Folding arm of a small quadcopter, carrying one motor and geared rotor. u runs from the pivot to the rotor, z up from the ground; sizes in mm.

- Pivot post 5.4 thick, in a fork open from z 20.4 to 27.
- Rotor axis at u 42, in two bushes 5 across and 3 long, at z 18.5 and 25.7.
- Motor 8.5 x 20 at u 29.2, top at z 27, inserted from below; it warms up and needs air.
- Gear, 22.4 across, above z 28.9; its pinion is on the motor.
- Folds 100° clockwise from above. Fork stops: at u −5.8 on the left when open, at u 8.2 on the right when folded.
- A round-nosed plunger, 3.6 wide, pushes from the body with 5 N, along the open arm's axis from behind the pivot, and must hold both positions.
- Two 0.8 leads pass the post; their fitted plug is 7.5 x 3.7.
- A foot closes the underside: 1.4 mm screws at u 15 and at u 42, 8.6 each side.
- Guard tongue, 12.5 x 3.5, at the outer end.
- Thrust 0.75 N; landing 16 N at u 29.
- 200,000 a year.

Stiffness for little mass suggests a channel open downward: 14 mm wide, 6.4 mm high, with 1.2 mm walls in moulded ABS. The foot covers it and the leads lie inside.

The hub turns on the post with 0.2 mm of play. Two notches in its rim take the plunger. Each is set 3° past its stop, so the plunger bears on one flank and keeps pressing the link home. A heel meets the open stop, and a gusset backs the wall at the folded one. A keyhole beside the bore lets the fitted plug through.

At the far end a round pod shields the gear, with a lobe round the pinion. The motor's seat is 8.46 mm over its top 2.9 mm for the press. Below that it runs on as a close guide, which keeps the gear mesh if heat loosens the press. Four windows in the pod's floor pass cooling air. The guard slot is 13 x 3.9 mm and opens downward, so it needs no slide.

CAD program (FreeCAD, mm):

```python
"""Link A."""

import FreeCAD as App
import Part
from FreeCAD import Vector
from math import cos, radians, sin, sqrt, tan

WALL = 1.2
DRAFT = 1.0
FINE_DRAFT = 0.7
LEAD_IN = 0.3
SMALL_PILOT = 1.1
SMALL_BOSS = 3.2
ARM_L = 42
FOLD = 100
HEEL_U = -5.8
POST_D = 5.6
KEYHOLE_W, KEYHOLE_U = 4.1, 6.1  # opens the link's bore so far that the motor's plug passes
STOP_U, STOP_T = 8.2, 2  # where the folded link meets its stop
LINK_HALF, LINK_BOTTOM, LINK_TOP, LINK_CHAMFER = 7, 20.5, 26.9, 0.8
NOTCH_R, NOTCH_HALF_ANGLE, NOTCH_LEAD = 5.9, 68, 3
NOTCHES = (180 - NOTCH_LEAD, 180 + FOLD + NOTCH_LEAD)
POD_R, LOBE_R, POD_DRAFT, POD_BOTTOM, POD_FLOOR, POD_TOP = 13.8, 6.2, 3, 21.7, 28.2, 33
GUARD_SLOT_W, GUARD_SLOT_TOP = 13, 25.6
FOOT_R = 6.3
MODULE = 0.4
PINION_TEETH = 9
GEAR_TEETH = 55
MOTOR_U = ARM_L - MODULE * (PINION_TEETH + GEAR_TEETH) / 2
FOOT_U = MOTOR_U - 0.5
FOOT_SCREWS = [(15, 0), (ARM_L, 8.6), (ARM_L, -8.6)]
MOTOR_D = 8.5
MOTOR_TOP = POD_FLOOR - WALL
MOTOR_PRESS, MOTOR_GRIP = 0.04, 2.9  # below its grip the seat runs on as a close guide, which keeps the mesh when the motor is warm
LEAD_WAY_TOP = 23.2
BUSH_OD = 5
BUSH_L = 3
BUSH_PRESS = 0.025
TUBE_D, TUBE_BOTTOM, TUBE_TOP = 7.9, 18.5, 28.7
GEAR_HOLE_D = 3
GEAR_HOLE_R = 6.2
ORIGIN, Z = Vector(0, 0, 0), Vector(0, 0, 1)


def polar(r, angle):
    return Vector(r * cos(radians(angle)), r * sin(radians(angle)), 0)


def polygon(*points):
    """An open or closed run of straight lines."""
    return Part.makePolygon([Vector(x, y, 0) for x, y in points])


def arc(start, middle, end):
    return Part.Arc(Vector(*start), Vector(*middle), Vector(*end)).toShape()


def pad(outline, start, end, draft=DRAFT):
    """A solid that narrows from the outline at its start."""
    inset = abs(end - start) * tan(radians(draft))
    tip = Part.Face(outline).makeOffset2D(-inset).Wires[0]
    sections = [outline.translated(Z * start), tip.translated(Z * end)]
    if end < start:
        sections.reverse()
    return Part.makeLoft(sections, True, True)


def peg(d, start, end, draft=FINE_DRAFT, at=(0, 0)):
    height = abs(end - start)
    base = Vector(at[0], at[1], min(start, end))
    if not draft:
        return Part.makeCylinder(d / 2, height, base)
    radii = (d / 2, d / 2 - height * tan(radians(draft)))[::1 if end > start else -1]
    return Part.makeCone(radii[0], radii[1], height, base)


def pin(d, start, end, draft=FINE_DRAFT, at=(0, 0)):
    """A peg with a lead-in at its tip."""
    neck = end - (LEAD_IN if end > start else -LEAD_IN)
    tip_d = d - 2 * abs(neck - start) * tan(radians(draft))
    return peg(d, start, neck, draft, at).fuse(peg(tip_d, neck, end, 35, at))


def bore(d, mouth, end, lead_in=LEAD_IN, draft=0, at=(0, 0)):
    """A hole with a chamfer at its mouth."""
    chamfer_end = mouth + (lead_in + 0.1) * (1 if end > mouth else -1)
    return peg(d, mouth, end, draft, at).fuse(peg(d + 2 * lead_in, mouth, chamfer_end, 45, at))


def oblong(x0, x1, y0, y1):
    return polygon((x0, y0), (x1, y0), (x1, y1), (x0, y1), (x0, y0))


def arc_slot(r, width, start, end):
    middle, half = (start + end) / 2, width / 2
    return Part.Wire([
        arc(polar(r + half, start), polar(r + half, middle), polar(r + half, end)),
        arc(polar(r + half, end), polar(r, end) + polar(half, end + 90), polar(r - half, end)),
        arc(polar(r - half, end), polar(r - half, middle), polar(r - half, start)),
        arc(polar(r - half, start), polar(r, start) + polar(half, start - 90), polar(r + half, start)),
    ])


def link_outline(z, inset):
    """The link's plan at a height, with the hollow between its hub and its heel rounded."""
    side, heel, end = LINK_HALF - inset, HEEL_U + inset, ARM_L - inset
    r = 0.5 + inset
    x = HEEL_U - 0.5
    hollow = Vector(x, sqrt((LINK_HALF + 0.5) ** 2 - x ** 2), 0)
    to_heel = Vector(1, 0, 0)
    to_hub = (ORIGIN - hollow).normalize()
    on_heel, on_hub = hollow + to_heel * r, hollow + to_hub * r
    middle = hollow + (to_heel + to_hub).normalize() * r
    outline = Part.Wire([
        polygon((0, -side), (end, -side), (end, side), (heel, side), (heel, on_heel.y)),
        arc(on_heel, middle, on_hub),
        arc(on_hub, (-side, 0, 0), (0, -side, 0)),
    ])
    return outline.translated(Z * z)


def link_notches():
    """The rebate for the foot's plate, and the slot for a propeller guard."""
    bottom, grow = LINK_BOTTOM - 1, 1
    u = FOOT_U - FOOT_R - 1 - grow / 10
    half = LINK_HALF + grow
    rebate = Part.makeCylinder(POD_R + grow, POD_BOTTOM - bottom, Vector(ARM_L, 0, bottom))
    rebate = rebate.fuse(Part.makeBox(ARM_L - u, 2 * half, POD_BOTTOM - bottom, Vector(u, -half, bottom)))
    slot = pad(oblong(ARM_L + 8, ARM_L + POD_R + 1, -GUARD_SLOT_W / 2, GUARD_SLOT_W / 2), POD_BOTTOM, GUARD_SLOT_TOP)
    return [rebate.removeSplitter(), slot]


def keyhole():
    """The motor's plug goes up through this and the bore together, before the link is on its post."""
    u, half, r = KEYHOLE_U + 0.08, KEYHOLE_W / 2 + 0.08, 0.4
    k = r * (1 - cos(radians(45)))
    outline = Part.Wire([
        polygon((0, half), (0, -half), (u - r, -half)),
        arc((u - r, -half, 0), (u - k, -half + k, 0), (u, -half + r, 0)),
        polygon((u, -half + r), (u, half - r)),
        arc((u, half - r, 0), (u - k, half - k, 0), (u - r, half, 0)),
        polygon((u - r, half), (0, half)),
    ])
    return pad(outline, LINK_BOTTOM, LINK_TOP, FINE_DRAFT)


def pod_windows():
    """Through these the propeller blows air down round the motor and out of the foot's vents."""
    windows = []
    for angle in range(45, 360, 90):
        face = Part.Face(arc_slot(GEAR_HOLE_R + 0.6, GEAR_HOLE_D, angle - 13, angle + 13))
        face.translate(Vector(ARM_L, 0, MOTOR_TOP - 0.5))
        windows.append(face.extrude(Z * (POD_FLOOR - MOTOR_TOP + 0.5)))
    return windows


def make_room():
    """The hollow under the link, less the walls that stand in it."""
    r = LINK_HALF - WALL + 0.05
    end = MOTOR_U - 3.2
    channel = Part.Wire([
        arc((0, r, 0), (-r, 0, 0), (0, -r, 0)),
        polygon((0, -r), (end, -r), (end, r), (0, r)),
    ])
    room = pad(channel, LINK_BOTTOM - 1, LINK_TOP - WALL, FINE_DRAFT)
    room = room.fuse(peg(2 * (POD_R - WALL), LINK_BOTTOM - 1, MOTOR_TOP, 2, (ARM_L, 0))).removeSplitter()
    for wall in (
        peg(POST_D + 2.3, LINK_TOP, LINK_BOTTOM - 2),
        peg(MOTOR_D + 2.4, POD_FLOOR, LINK_BOTTOM - 2, at=(MOTOR_U, 0)),
        pad(oblong(MOTOR_U - 3.3, MOTOR_U + 3.3, -LINK_HALF, LINK_HALF), POD_FLOOR, LINK_BOTTOM - 2, FINE_DRAFT),
        pad(oblong(ARM_L - 0.55, ARM_L + 0.55, -POD_R, POD_R), POD_FLOOR, POD_BOTTOM + 1.5, FINE_DRAFT),
        pad(oblong(MOTOR_U, ARM_L, -0.55, 0.55), POD_FLOOR, POD_BOTTOM + 1.5, FINE_DRAFT),
    ):
        room = room.cut(wall)
    return room


def make_link_a():
    slope = tan(radians(FINE_DRAFT))
    height = LINK_TOP - LINK_BOTTOM
    link = Part.makeLoft([
        link_outline(LINK_BOTTOM, 0),
        link_outline(LINK_TOP - LINK_CHAMFER, (height - LINK_CHAMFER) * slope),
        link_outline(LINK_TOP, height * slope + LINK_CHAMFER),
    ], True, True)
    for u, r in ((ARM_L, POD_R), (MOTOR_U, LOBE_R)):
        link = link.fuse(pin(2 * r, POD_BOTTOM, POD_TOP, POD_DRAFT, (u, 0))).removeSplitter()
    for u, r in ((ARM_L, POD_R), (MOTOR_U, LOBE_R)):
        link = link.cut(peg(2 * (r - WALL - 0.7), POD_TOP, POD_FLOOR, DRAFT, (u, 0)))
    link = link.cut(make_room())
    for notch in link_notches():
        link = link.cut(notch)
    link = link.removeSplitter()

    ceiling, in_wall = LINK_TOP - WALL / 2, LINK_HALF - WALL / 2
    ribs = []
    for angle, width in ((NOTCHES[0], 3.4), (230, WALL), (125, WALL), (75, WALL)):  # ribs from the hub's boss to its wall
        rib = pad(oblong(POST_D / 2, in_wall, -width / 2, width / 2), ceiling, LINK_BOTTOM, FINE_DRAFT)
        ribs.append(rib.rotated(ORIGIN, Z, angle))
    backing = polygon((-0.4, -in_wall), (4.3, -in_wall), (4.3, -4.4), (2.6, -2), (-0.4, -2), (-0.4, -in_wall))  # behind the second notch
    ribs.append(pad(backing, ceiling, LINK_BOTTOM, FINE_DRAFT))
    ribs.append(pad(oblong(STOP_U - STOP_T / 2, STOP_U + STOP_T / 2, -in_wall, 1), ceiling, LINK_BOTTOM, FINE_DRAFT))  # gusset and thicker wall behind the folded stop; they also bear on the fork's floor
    ribs.append(pad(oblong(4, STOP_U, -in_wall, -KEYHOLE_W / 2 - WALL - 0.4), ceiling, LINK_BOTTOM, FINE_DRAFT))
    for rib in ribs:
        link = link.fuse(rib).removeSplitter()

    corner = polar(2.3, NOTCH_HALF_ANGLE)
    depth, half = corner.x, corner.y
    round_r = 0.8
    tangent = polar(round_r / tan(radians(NOTCH_HALF_ANGLE)), NOTCH_HALF_ANGLE)
    tip = NOTCH_R + round_r / sin(radians(NOTCH_HALF_ANGLE)) - round_r
    x = NOTCH_R + tangent.x
    notch = Part.Wire([
        arc((x, tangent.y, 0), (tip, 0, 0), (x, -tangent.y, 0)),
        polygon((x, -tangent.y), (NOTCH_R + depth, -half), (NOTCH_R + 3, -half - 1.5),
                (NOTCH_R + 3, half + 1.5), (NOTCH_R + depth, half), (x, tangent.y)),
    ])
    for angle in NOTCHES:
        link = link.cut(pad(notch, LINK_TOP, LINK_BOTTOM, FINE_DRAFT).rotated(ORIGIN, Z, angle))

    arm_end = (ARM_L, 0)
    link = link.fuse(peg(TUBE_D, POD_FLOOR, TUBE_BOTTOM, DRAFT, arm_end)).removeSplitter()
    link = link.fuse(peg(TUBE_D, POD_FLOOR, TUBE_TOP, 0, arm_end)).removeSplitter()
    link = link.cut(bore(BUSH_OD - BUSH_PRESS, TUBE_BOTTOM, TUBE_BOTTOM + BUSH_L, 0.2, at=arm_end))
    link = link.cut(bore(BUSH_OD - BUSH_PRESS, TUBE_TOP, TUBE_TOP - BUSH_L, 0.2, at=arm_end))
    link = link.cut(peg(BUSH_OD - 1, TUBE_BOTTOM, TUBE_TOP, at=arm_end))
    for window in pod_windows():
        link = link.cut(window)

    motor = (MOTOR_U, 0)
    link = link.cut(bore(MOTOR_D + 0.01, POD_BOTTOM, MOTOR_TOP - MOTOR_GRIP, draft=0.6, at=motor))
    link = link.cut(peg(MOTOR_D - MOTOR_PRESS, MOTOR_TOP - MOTOR_GRIP, MOTOR_TOP, 0, motor))
    link = link.cut(peg(6.5, MOTOR_TOP, POD_FLOOR, 0, motor))
    link = link.cut(pad(oblong(MOTOR_U - 7, MOTOR_U - 3, -1.1, 1.1), LINK_BOTTOM, LEAD_WAY_TOP, FINE_DRAFT))  # way for the leads
    for at, roof in zip(FOOT_SCREWS, (LINK_TOP - WALL, MOTOR_TOP, MOTOR_TOP)):
        link = link.fuse(peg(SMALL_BOSS, roof + 0.1, POD_BOTTOM, at=at)).removeSplitter()
        link = link.cut(bore(SMALL_PILOT, POD_BOTTOM, LINK_BOTTOM + 5.5, 0.2, FINE_DRAFT, at))
    link = link.cut(bore(POST_D, LINK_BOTTOM, LINK_TOP, draft=FINE_DRAFT))
    link = link.cut(keyhole())
    return link.removeSplitter()


result = make_link_a()
Part.show(result)
```
